The throwing column of a table tennis robot, about 1.3 kg, must hang in its base and lift out by hand for service. This part joins the two.

- Datum: the point midway between two fixed M5 bolts, which point forward from the base at x = ±76. Wing nuts, 25 across the wings, tighten on them from the front.
- The column is lowered from above until it hangs on the bolts, with its own mark level with them.
- The column's back is a flat plastic wall, 2.5 thick and 110 wide. M3 × 6 screws with 0.5 washers come through it from inside at x = −45, 0 and 45, level with the bolts. No nut can be reached once the column is closed.
- Indoor use, 4,000 a year.

Lowering onto bolts calls for slots that are open at the bottom. I cut a flat bar by laser, 174 × 28 mm, from 3 mm galvanised steel, then drill and tap it in a jig.

Each slot is 6 mm wide for the M5 bolt, with rounded corners at its mouth to lead the bolt in. Its top lies 2.5 mm above the bar's centre line, which is the bolt's radius, so the hanging bar comes to rest level with the bolts. The nuts only have to be loosened, not taken off.

The thickness comes from the screws: 6 mm less the wall and washer leaves 3 mm, and the bar gives them thread over all of it, six turns. Threads in the bar do away with loose nuts.

Outside each slot 8 mm of steel remains, so the wing nut bears on both sides. The wings clear the column's sides by 8.5 mm.

The part in FreeCAD (millimetres):

```python
"""Hanger bar."""

import math
import FreeCAD as App
import Part
from FreeCAD import Vector

HANGER_X = 76
HANGER_H = 28
HANGER_T = 3
HANGER_SCREWS = (-45, 0, 45)


def both_sides(*half):
    """The corners of a right half, then their mirror images."""
    return [*half, *[(-x, *rest) for x, *rest in reversed(half)]]


def outline(*corners):
    """A face from square corners (x, y, radius)."""
    points = [Vector(x, y, 0) for x, y, radius in corners]
    arcs = []
    for i, (x, y, radius) in enumerate(corners):
        corner = points[i]
        back = (points[i - 1] - corner).normalize()
        ahead = (points[(i + 1) % len(points)] - corner).normalize()
        start = corner + back * radius
        middle = corner + (back + ahead) * (radius * (1 - math.sqrt(0.5)))
        end = corner + ahead * radius
        arcs.append((start, middle, end))

    edges = []
    for i, (start, middle, end) in enumerate(arcs):
        edges.append(Part.LineSegment(arcs[i - 1][2], start).toShape())
        edges.append(Part.Arc(start, middle, end).toShape())
    return Part.Face(Part.Wire(edges))


def hanger_outline():
    slot = [(HANGER_X - 3, -HANGER_H / 2, 1.5), (HANGER_X - 3, 2.5, 2.9), (HANGER_X + 3, 2.5, 2.9), (HANGER_X + 3, -HANGER_H / 2, 1.5)]
    return outline(*both_sides(*slot, (HANGER_X + 11, -HANGER_H / 2, 3), (HANGER_X + 11, HANGER_H / 2, 5)))


bar = hanger_outline().extrude(Vector(0, 0, HANGER_T))
for x in HANGER_SCREWS:
    bar = bar.cut(Part.makeCylinder(3 / 2, HANGER_T, Vector(x, 0, 0)))  # M3

result = bar
Part.show(result)
```
